Closing the mouth of an engraved teapot, this cover rests by its own weight and comes off with two fingers. Datum is the inner edge of the mouth's seat, 70 mm in diameter; the seat falls outward at 10° to 73 mm diameter. A centring skirt, 69.7 mm outside with a 1 mm wall, is joined to the underside on the same cone. On top stands a knob with a flat base 17 mm across and a spigot 4.8 mm in diameter and 2.5 mm long. The knob is 21 mm high and the handle passes 62.7 mm above the datum, with 30 mm to be kept for fingers. Air must get in as tea runs out. Steam reaches the underside, and the top shows floral relief at least 0.2 mm deep. 300 a year.

The lid is a shallow round shell, so I spin it from 1.2 mm nickel silver; at 300 a year that needs only a simple mandrel. The centre hole that holds the blank also takes the knob's spigot, and at 5 mm it leaves 0.2 mm for the braze.

The height has to stay under 11.7 mm to keep the finger room. The dome has a 90 mm radius and tops out at 8 mm. Its crown is flat to 17.6 mm diameter, so the knob's base sits flush.

A step leads down to a brim at the seat's 10°. The brim is about 77 mm across and covers the seat by some 2 mm all round. On the underside the bends have radii of three thicknesses, which suits spinning.

Flowers and scrolls are milled 0.25 mm deep in a ring round the knob. A 1.5 mm vent, 17.5 mm from the centre, is hidden in one of the flowers.

The part in CadQuery (millimetres):

```python
"""Lid. Z = 0 is the underside of the pot's foot; the inner edge of the mouth's seat, the datum, is at RIM_Z."""

from math import acos, atan2, cos, pi, radians, sin, sqrt, tan
import cadquery as cq

SHEET = 1.2  # body, spout and lid
BODY_R = 60
MOUTH_D = 70
RIM_Z = 118
BRIM_R, BRIM_SLOPE = 38.3, 10
STEP_R, DOME_R, CROWN_R, SPHERE_R, LID_TOP = 30.5, 27.5, 9, 90, 126
VENT_D, VENT_AT = 1.5, (0, 17.5)
SPIGOT_D = 5
STEM_W, VOLUTE_R = 1.2, 1.5
RELIEF = 0.25
LEAF = [(0, 0), (0.3, 0.23), (0.6, 0.33), (0.56, 0.17), (0.85, 0.22), (0.77, 0.1), (1, 0)]  # half a leaf of length 1
LEAFLET, LEAF_BOW = [(0, 0), (0.35, 0.25), (0.78, 0.32), (0.68, 0.14), (1, 0)], 0.7
LID_FIELD, LID_FLOWER = (10, 25.5), (18, 2.5, 7)
LID_STEM = (3, -24), -10, [(10, 90), (3.5, 200)]
LID_LEAVES = [(8, -22, 13, -15, -1), (11, -12, 3, -11, 0), (13, -14, 18, -18, 0)]


def disc(r, x=0, y=0):
    return cq.Face.makeFromWires(cq.Wire.makeCircle(r, cq.Vector(x, y, 0), cq.Vector(0, 0, 1)))


def leaf(x, y, tip_x, tip_y, bow=0):
    """A toothed leaf."""
    root, run = cq.Vector(x, y, 0), cq.Vector(tip_x - x, tip_y - y, 0)
    across = cq.Vector(-run.y, run.x, 0)
    half = LEAF if run.Length > 7 else LEAFLET

    def at(u, v=0):
        return root + run * u + across * (v + LEAF_BOW * bow * u * (1 - u))

    points = [at(u, -v) for u, v in half] + [at(u, v) for u, v in half[-2:0:-1]]
    return cq.Face.makeFromWires(cq.Wire.makePolygon(points, close=True))


def stem(start, heading, turns):
    """A scroll that ends in a volute."""
    (x, y), way = start, radians(heading)
    line = cq.Workplane("XY").moveTo(x, y)
    for r, turn in turns:
        cx, cy = x - r * sin(way), y + r * cos(way)
        middle = way + radians(turn) / 2
        way += radians(turn)
        x, y = cx + r * sin(way), cy - r * cos(way)
        line = line.threePointArc((cx + r * sin(middle), cy - r * cos(middle)), (x, y))
    scroll = cq.Face.makeFromWires(line.wire().offset2D(STEM_W / 2).val())
    return [scroll, disc(VOLUTE_R, x - sin(way) * STEM_W / 2, y + cos(way) * STEM_W / 2)]


def flower(x, y, heart_r, petal_r):
    """Half a flower: its heart, and its petals from the top round to the right."""
    ways = [(sin(k * pi / 4), cos(k * pi / 4)) for k in range(5)]
    return disc(heart_r, x, y), [
        (x + u * (heart_r - 1), y + v * (heart_r - 1), x + u * petal_r, y + v * petal_r) for u, v in ways
    ]


def seat(r):
    """A point of the cone on which the lid's brim rests."""
    return r, RIM_Z - (r - MOUTH_D / 2) * tan(radians(BRIM_SLOPE))


def dome(r, under=0):
    """A point of the lid's sphere, so far under its surface."""
    return r, LID_TOP - sqrt(SPHERE_R**2 - CROWN_R**2) + sqrt((SPHERE_R - under) ** 2 - r**2)


def lid_arcs(over=0):
    """Start, middle and end of the arcs at crown, dome, edge and step, so far over the lid's underside."""
    bend, inner_r = 3 * SHEET, SPHERE_R - SHEET
    centre_z = dome(0)[1] - SPHERE_R
    crown, edge, step = dome(CROWN_R, SHEET), dome(DOME_R, SHEET), seat(STEP_R)

    # tilts of the surface, from the crown to the brim
    fall, brim = atan2(edge[1] - step[1], step[0] - edge[0]), radians(BRIM_SLOPE)
    reach = inner_r - bend
    first = acos((crown[1] - bend - centre_z) / reach)
    last = fall - acos((edge[0] * sin(fall) + (edge[1] - centre_z) * cos(fall) - bend) / reach)

    mean, rise = (fall + brim) / 2, bend / cos((fall - brim) / 2)
    rows = [
        (reach * sin(first), centre_z + reach * cos(first), bend, 0, first),
        (0, centre_z, inner_r, first, last),
        (reach * sin(last), centre_z + reach * cos(last), bend, last, fall),
        (step[0] + rise * sin(mean), step[1] + rise * cos(mean), -bend, fall, brim),  # hollow
    ]
    return [
        [(x + (r + over) * sin(a), z + (r + over) * cos(a)) for a in (start, (start + end) / 2, end)]
        for x, z, r, start, end in rows
    ]


def lid_sheet():
    """The lid without its relief, from the centre hole to the brim."""
    crown, cap, edge, step = lid_arcs()
    top_crown, top_cap, top_edge, top_step = lid_arcs(SHEET)
    brim, slope = seat(BRIM_R), radians(BRIM_SLOPE)
    return (
        cq.Workplane("XZ")
        .moveTo(SPIGOT_D / 2, crown[0][1])
        .lineTo(*crown[0])
        .threePointArc(crown[1], crown[2])
        .threePointArc(cap[1], cap[2])
        .threePointArc(edge[1], edge[2])
        .lineTo(*step[0])
        .threePointArc(step[1], step[2])
        .lineTo(*brim)
        .lineTo(brim[0] + SHEET * sin(slope), brim[1] + SHEET * cos(slope))
        .lineTo(*top_step[2])
        .threePointArc(top_step[1], top_step[0])
        .lineTo(*top_edge[2])
        .threePointArc(top_edge[1], top_edge[0])
        .threePointArc(top_cap[1], top_cap[0])
        .threePointArc(top_crown[1], top_crown[0])
        .lineTo(SPIGOT_D / 2, top_crown[0][1])
        .close()
        .revolve(360, (0, 0, 0), (0, 1, 0))
    )


def lid_floor():
    return (
        cq.Workplane("XY")
        .sphere(SPHERE_R - RELIEF)
        .rotate((0, 0, 0), (0, 1, 0), 90)
        .translate((0, 0, dome(0)[1] - SPHERE_R))
    )


def lid_ground():
    """Four flowers, with a scroll at each side of each."""
    heart, petals = flower(0, -LID_FLOWER[0], *LID_FLOWER[1:])
    blades = [leaf(*row) for row in petals + LID_LEAVES]

    def all_round(shapes):
        pairs = [*shapes, *(shape.mirror("YZ") for shape in shapes if shape.Center().x > 0.1)]
        return [
            shape.rotate(cq.Vector(0, 0, 0), cq.Vector(0, 0, 1), 90 * k) for shape in pairs for k in range(4)
        ]

    region = cq.Face.makeFromWires(
        cq.Wire.makeCircle(LID_FIELD[1], cq.Vector(0, 0, 0), cq.Vector(0, 0, 1)),
        [cq.Wire.makeCircle(LID_FIELD[0], cq.Vector(0, 0, 0), cq.Vector(0, 0, 1))],
    )
    sunk = region.cut(*all_round([heart, *stem(*LID_STEM), *blades]))
    return [face for face in sunk.Faces() if face.Area() > 0.5]


def chips(faces, floor):
    """All that lies over the ground: its faces, drawn on a plane inside the piece, from the floor outward."""
    solids = [
        cq.Solid.extrudeLinear(face.translate(cq.Vector(0, 0, RIM_Z)), cq.Vector(0, 0, 1.2 * BODY_R))
        for face in faces
    ]
    return cq.Workplane(obj=cq.Compound.makeCompound(solids)).cut(floor, clean=False)


vent = cq.Workplane("XY").center(*VENT_AT).circle(VENT_D / 2).extrude(LID_TOP + SHEET)

result = lid_sheet().cut(chips(lid_ground(), lid_floor())).cut(vent)
```
